Two studs hold a thermoformed ABS cover to the front of a cabinet, so that it can be pulled off and pushed back by hand; 1,200 studs are needed a year. Measured from the cabinet's front face, each reaches forward 78.5 mm to the flat inside of the cover, where it stays for good, and backward into a rubber socket whose 8 mm bore runs from 2 mm in front of that face to 3.5 mm behind it. Behind the socket a 16 mm hole leads through a steel plate into free space, the cover's rim should stand 0.5 mm off the cabinet, and the stud bears only the light cover and the pull of a hand.

One end must stay on the cover and the other must let go, so the stud has a broad flat end and a snap head. It is ABS like the cover, and solvent cement then joins the two. I turn it from rod: moulded solid at 16 mm thick, it would sink.

The body is 16 mm across, which gives the cement 200 mm², and 76.5 mm long. Its shoulder bears on the socket's front lip, 2 mm out, and so sets the 0.5 mm gap at the cover's rim.

The neck is 8 mm across and 5.6 mm long, just longer than the socket. The head behind it is 8.6 mm across, so it catches by 0.3 mm all round. Its tip tapers to 6 mm to open the rubber on the way in. Its back slopes over 1 mm instead of standing square, so a pull draws it out again.

The model, in CadQuery:

```python
"""Ball stud."""

import cadquery as cq

SHIELD_DEPTH = 80
SHIELD_GAP = 0.5
FORMED_WALL = 2
BALL_STUD = [(3, -10), (4.3, -6), (4.3, -4.6), (4, -3.6), (4, 2), (8, 2), (8, SHIELD_GAP + SHIELD_DEPTH - FORMED_WALL)]


result = (
    cq.Workplane("XZ")
    .polyline([(0, BALL_STUD[0][1]), *BALL_STUD, (0, BALL_STUD[-1][1])])
    .close()
    .revolve(360, (0, 0), (0, 1))
)
```
